- Passes the drive from a toy car's rear axle to a plastic rim that must come off for service.
- x runs outward along the axle from the car's middle.
- Axle: steel, 3.0 mm to x 52, then 2.7 mm and knurled to its end at x 62.
- The last bearing's flange is acetal, ends at x 45.5 and stands still. The driver bears on it when a bend pushes the axle endways.
- Rim: tapered hexagonal socket, 5.8 across flats at its mouth (x 51), closing 0.6 degrees a side to its floor at x 73. A 2.3 x 6 washer-head screw enters through the floor, which is 1.3 thick.
- Torque up to 40 mN m, both ways, all on one wheel if the other lifts.
- Landing load 49 N at x 70.5.
- 100,000 a year, two to a car. Dust, no lubrication.

Acetal suits a part that is pressed on a knurl: it is tough. But the flange is acetal too, and plain acetal squeaks and wears when it runs dry on itself. So the driver must be moulded in an acetal with a built-in lubricant, of a grade meant to run on plain acetal. Such grades yield at about 50 MPa, and the sizes stay as they are. I start the driver at x 45.7, which leaves 0.2 mm to the flange.

The bore has two steps. The first clears the 3 mm axle and guides it in. The second is 2.6 mm for the 2.7 mm knurled end and grips it over 9.4 mm. At 40 mN m the shear there is 29.6 N over 80 mm², or 0.4 MPa.

Outside, a round 6.6 mm neck leads to a hexagon 5.6 across flats and 22 long. It tapers like the socket, so it enters loosely and stays 0.2 free all along. Past the axle's end a landing bends it with about 49 x 8.5 / 15.6 = 27 MPa, which acetal bears. The end has an 8.5 mm deep pilot for the wheel's screw, with 2.5 mm of solid plastic between it and the axle.

The part in build123d (millimetres):

```python
"""Wheel driver. From its inner end: pressed on the axle's knurl, with a hexagon for the rim."""

from math import radians, tan
from build123d import *

DRAFT = 1.0
PIN_DRAFT = 0.6
PILOT = 1.8
AXLE_D = 3
AXLE_L = 124
AXLE_END_D = 2.7
AXLE_STEP_X = 52
DRIVER_X, DRIVER_D, DRIVER_FLATS, DRIVER_END = 45.7, 6.6, 5.6, 73
REAR_HUB_X = 51


def outline(points, radius=0, grow=0):
    with BuildSketch() as sketch:
        Polygon(*points, align=None)
        if grow:
            offset(amount=grow, kind=Kind.INTERSECTION)
        if radius:
            fillet(sketch.vertices(), radius)
    return sketch.sketch


def pad(sketches, z0, z1, draft=DRAFT, mode=Mode.ADD, on=Plane.XY):
    """Extrudes from z0 to z1 of a plane. The section is true at z0, and narrows by the draft on its way."""
    faces = [f for s in (sketches if isinstance(sketches, list) else [sketches]) for f in s.faces()]
    if not draft:
        return extrude([on.offset(z0) * f for f in faces], abs(z1 - z0), dir=on.z_dir * (z1 - z0), mode=mode)
    inward = abs(z1 - z0) * tan(radians(draft))
    ends = [(f.outer_wire(), f.outer_wire().offset_2d(-inward, Kind.INTERSECTION)) for f in faces]
    return add([Solid.make_loft([on.offset(z0) * a, on.offset(z1) * b], True) for a, b in ends], mode=mode)


def turned(profile, spots=((0, 0),), mode=Mode.ADD, on=Plane.XY):
    """Revolves a profile of (radius, z) about each spot of a plane."""
    with BuildPart() as body:
        revolve(Plane.XZ * outline(profile), Axis.Z)
    return add([on.location * Pos(*s) * body.part.solid() for s in spots], mode=mode)


def post(spots, z0, z1, d, draft=PIN_DRAFT, mode=Mode.ADD, on=Plane.XY):
    """Round, d across at z0, narrowing toward z1."""
    return turned([(0, z0), (d / 2, z0), (d / 2 - abs(z1 - z0) * tan(radians(draft)), z1), (0, z1)], spots, mode, on)


def pilot(spots, z0, z1, d=PILOT, on=Plane.XY, drafted=False):
    """A hole with a lead-in at z0. A screw's pilot tapers about its size; a bearing or seat is parallel unless drafted."""
    lead = 0.3 if z1 > z0 else -0.3
    taper = abs(z1 - z0) / 2 * tan(radians(0.55)) if drafted or d <= PILOT else 0
    return turned([(0, z0), (d / 2 + 0.25, z0), (d / 2 + taper, z0 + lead), (d / 2 - taper, z1), (0, z1)], spots, Mode.SUBTRACT, on)


def hexagon(flats, radius):
    with BuildSketch() as sketch:
        RegularPolygon(flats / 2, 6, major_radius=False)
        fillet(sketch.vertices(), radius)
    return sketch.sketch


neck, end = REAR_HUB_X - DRIVER_X - 0.1, DRIVER_END - DRIVER_X
with BuildPart() as driver:
    post([(0, 0)], neck, 0, DRIVER_D)
    pad(hexagon(DRIVER_FLATS, 0.5), neck, end, PIN_DRAFT)
    turned([(2.25, end), (3.5, end), (3.5, end - 1.25)], mode=Mode.SUBTRACT)
    step, grip, floor = AXLE_STEP_X - DRIVER_X, AXLE_END_D / 2 - 0.05, AXLE_L / 2 - DRIVER_X
    turned([(0, 0), (AXLE_D / 2 + 0.3, 0), (AXLE_D / 2 + 0.07, 0.3), (AXLE_D / 2 + 0.01, step), (grip, step + 0.6), (grip, floor), (0, floor)], mode=Mode.SUBTRACT)
    pilot([(0, 0)], end, end - 8.5)

result = driver.part
```
